Both ends of every spray pipe on a greenhouse cart need a threaded connection for a hose, a ball cock or a cap. The pipe is stainless, 16 mm outside with a 1.5 mm wall; the union nuts and caps have G1/4 threads 10 mm deep and seal on the tip of the male end. Water passes at 1 MPa and up to 8 L/min, with crop chemicals in it, and 1,600 are needed a year.

The pipe's wall is too thin to thread, so a turned end is welded on. It is 304, like the pipe, and comes off the bar in one turning operation: threaded, drilled and parted off.

A spigot 12.8 mm across and 6 mm long centres it in the 13 mm pipe. A 5 mm collar of the pipe's own diameter gives a flush joint to weld and keeps the heat off the thread.

The male end is 11 mm long, including a 2.5 mm relief 11.2 mm across, so a nut can run home to the seal.

The 8 mm bore passes 8 L/min at 2.7 m/s and leaves 1.6 mm of wall at the relief. Pressure on the thread's full area pulls with 136 N, or about 3 MPa there.

CAD program (FreeCAD, mm):

```python
"""Pipe nipple."""

import FreeCAD as App
import Part
from FreeCAD import Vector

G14 = 13.16
G14_LENGTH = 11
G14_RELIEF_D = 11.2
RELIEF = 2.5
WATERWAY = 8
PIPE_D = 16
PIPE_WALL = 1.5
NIPPLE_COLLAR, NIPPLE_SPIGOT = 5, 6
NIPPLE = NIPPLE_COLLAR + G14_LENGTH


def turn(profile):
    """Revolves a half section (r, z) about Z."""
    points = [Vector(r, 0, z) for r, z in profile]
    face = Part.Face(Part.makePolygon(points + points[:1]))
    return face.revolve(Vector(0, 0, 0), Vector(0, 0, 1), 360)


def g14_end(z, way):
    """The half section of a male G1/4 end whose tip is at z, from the tip back to the shoulder."""
    return [(r, z - way * back) for r, back in ((G14 / 2 - 1, 0), (G14 / 2, 1), (G14 / 2, G14_LENGTH - RELIEF), (G14_RELIEF_D / 2, G14_LENGTH - RELIEF), (G14_RELIEF_D / 2, G14_LENGTH))]


spigot, hole = PIPE_D / 2 - PIPE_WALL - 0.1, WATERWAY / 2
part = turn([(hole, -NIPPLE_SPIGOT), (spigot - 0.5, -NIPPLE_SPIGOT), (spigot, 0.5 - NIPPLE_SPIGOT), (spigot, 0), (PIPE_D / 2, 0), (PIPE_D / 2, NIPPLE_COLLAR),
             *g14_end(NIPPLE, 1)[::-1], (hole, NIPPLE)])

result = part
Part.show(result)
```
